Bolted to a sliding base, this piece is what touches the work in a four-jaw lathe chuck: bars from 6 to 100 mm, rings from inside at 70 to 200 mm and, turned end for end, discs up to 220 mm. Measured from its nose and top face, the base is 27.5 mm wide and has a tongue 12.68 wide and 3 high along its middle, a cross slot 19.05 wide and 4 deep centred at 49, and M12 threads at 22 and 76; the nose travels from radius 2.25 to 59, and all four pieces must close on a 6 mm bar. Each takes 15 kN at about half its height, amid chips and coolant, and may rise 65 mm above the base; 8,000 are needed a year.

Three kinds of work shape this jaw. The nose, 4.5 mm wide between 45° bevels, grips bar. Two steps, 37.5 and 23.5 mm above the base, hold discs when the jaw is reversed, so their risers are arcs of 125 and 91 mm radius about the chuck's axis in that position. Round lands at the corners of the steps grip rings from inside. Grooves 2.5 mm wide and 1 mm deep give bite.

The radial force goes through a cross key, 19.03 mm wide and 3 mm high, parted by the tongue's groove. It bears on about 42 mm², so 15 kN makes 360 N/mm², which a case-hardened face carries. The screws only hold down, and their heads sink below the steps.

At 8,000 a year I forge the steps into 16MnCr5, then mill, case harden and grind. The nose leans 1 in 2,500, tip inward, since the jaw tips back under load.

The part in FreeCAD (millimetres):

```python
"""Top jaw. x runs outward from the nose, z up from the chuck's face; the base's top face is at z = 4.5 (SEAT)."""

import FreeCAD as App
import Part
from FreeCAD import Vector

EDGE = 0.5
FIT = 0.02
GRIND, RUNOUT_W, RUNOUT_DEPTH = 0.15, 2.7, 0.5  # grinding stock, and run-outs for the wheel
OPEN = 20
JAW_L = 95
NOSE_W = 4.5
TOP_W = 33
NOSE_LEAN = 1 / 2500  # the noses close at their tips first, and lie parallel once the jaws tip under load
SEAT, KEY_X, KEY_W, KEY_H, SCREW_SPACING = 4.5, 49, 19.05, 3, 54
TONGUE_W = 12.7
JOINT_DEPTH = 4
SCREW_X = (KEY_X - SCREW_SPACING / 2, KEY_X + SCREW_SPACING / 2)
SCREW_SEAT, SCREW_CBORE = (28, 15), 20
SCREW_HOLE = 13.5
JAW_TOP, STEP_CENTRE, STEP_RUNOUT, STEP_RUNOUT_DEPTH, TOP_CHAMFER = 53.5, 148, 5.5, 1.5, 0.8
STEPS, RELIEFS = ((125, 42), (91, 28)), ((104.5, 41), (68, 25.5))
STEP_LANDS = (45.5, 79)  # radii about the axis as set: these round lands at the corners grip in a bore
SERRATION_W, SERRATION_DEPTH = 2.5, 1
NOSE_SERRATIONS = range(12, 49, 6)
STEP_SERRATIONS = (2, 6.5)


def jaw_outline(width, pointed_tail):
    """Bevels of 45 degrees let the four noses close on one another."""
    bevel = (width - NOSE_W) / 2
    side = [(0, NOSE_W / 2), (bevel, width / 2)]
    if pointed_tail:
        side += [(JAW_L - bevel, width / 2), (JAW_L, NOSE_W / 2)]
    else:
        side += [(JAW_L, width / 2)]
    points = [Vector(x, y, 0) for x, y in side] + [Vector(x, -y, 0) for x, y in reversed(side)]
    return Part.Face(Part.makePolygon(points + points[:1]))


def block(length, width, height, x, z):
    """Box centred on x and y = 0, standing on z."""
    return Part.makeBox(length, width, height, Vector(x - length / 2, -width / 2, z))


def ring(outer, inner, x, z):
    """Upright ring, standing on z."""
    base = Vector(x, 0, z)
    return Part.makeCylinder(outer, JAW_TOP, base).cut(Part.makeCylinder(inner, JAW_TOP, base))


jaw = jaw_outline(TOP_W, True).translated(Vector(0, 0, SEAT)).extrude(Vector(0, 0, JAW_TOP - SEAT))
jaw = jaw.makeChamfer(TOP_CHAMFER, [e for e in jaw.Edges if e.CenterOfMass.z > JAW_TOP - 0.01])

for radius, floor in STEPS + RELIEFS:
    jaw = jaw.cut(Part.makeCylinder(radius, JAW_TOP, Vector(STEP_CENTRE, 0, floor)))
for (radius, floor), land in zip(STEPS, STEP_LANDS):
    jaw = jaw.cut(ring(land + STEP_RUNOUT, land, -OPEN, floor))  # round lands
    jaw = jaw.cut(
        ring(radius - GRIND, radius - STEP_RUNOUT, STEP_CENTRE, floor - STEP_RUNOUT_DEPTH)
    )  # groove at the foot
    for z in STEP_SERRATIONS:
        jaw = jaw.cut(
            Part.makeCylinder(radius + SERRATION_DEPTH, SERRATION_W, Vector(STEP_CENTRE, 0, floor + z))
        )
for z in NOSE_SERRATIONS:
    jaw = jaw.cut(block(2 * SERRATION_DEPTH, TOP_W, SERRATION_W, 0, z))

# cross key
jaw = jaw.cut(block(KEY_W + 2 * RUNOUT_W, TOP_W, RUNOUT_DEPTH, KEY_X, SEAT))
jaw = jaw.fuse(block(KEY_W - FIT, TOP_W, 2 * KEY_H, KEY_X, SEAT - KEY_H)).removeSplitter()

# groove for the tongue, ground up to its round corners
groove = block(JAW_L, TONGUE_W - 2 * GRIND, 2 * JOINT_DEPTH, JAW_L / 2, SEAT - JOINT_DEPTH)
groove = groove.makeFillet(EDGE, [e for e in groove.Edges if e.BoundBox.XLength > JAW_L / 2])
jaw = jaw.cut(groove)
jaw = jaw.cut(block(JAW_L, TONGUE_W, 2 * (JOINT_DEPTH - EDGE), JAW_L / 2, SEAT - JOINT_DEPTH + EDGE))

for x, seat in zip(SCREW_X, SCREW_SEAT):
    jaw = jaw.cut(Part.makeCylinder(SCREW_CBORE / 2, JAW_TOP - seat, Vector(x, 0, seat)))
    jaw = jaw.cut(Part.makeCylinder(SCREW_HOLE / 2, JAW_TOP, Vector(x, 0, 0)))

# wedge that leans the nose
y = -TOP_W / 2
wedge = Part.Face(Part.makePolygon([
    Vector(-1, y, 0),
    Vector(JAW_TOP * NOSE_LEAN, y, 0),
    Vector(0, y, JAW_TOP),
    Vector(-1, y, JAW_TOP),
    Vector(-1, y, 0),
])).extrude(Vector(0, TOP_W, 0))
jaw = jaw.cut(wedge)

result = jaw.removeSplitter()
Part.show(result)
```
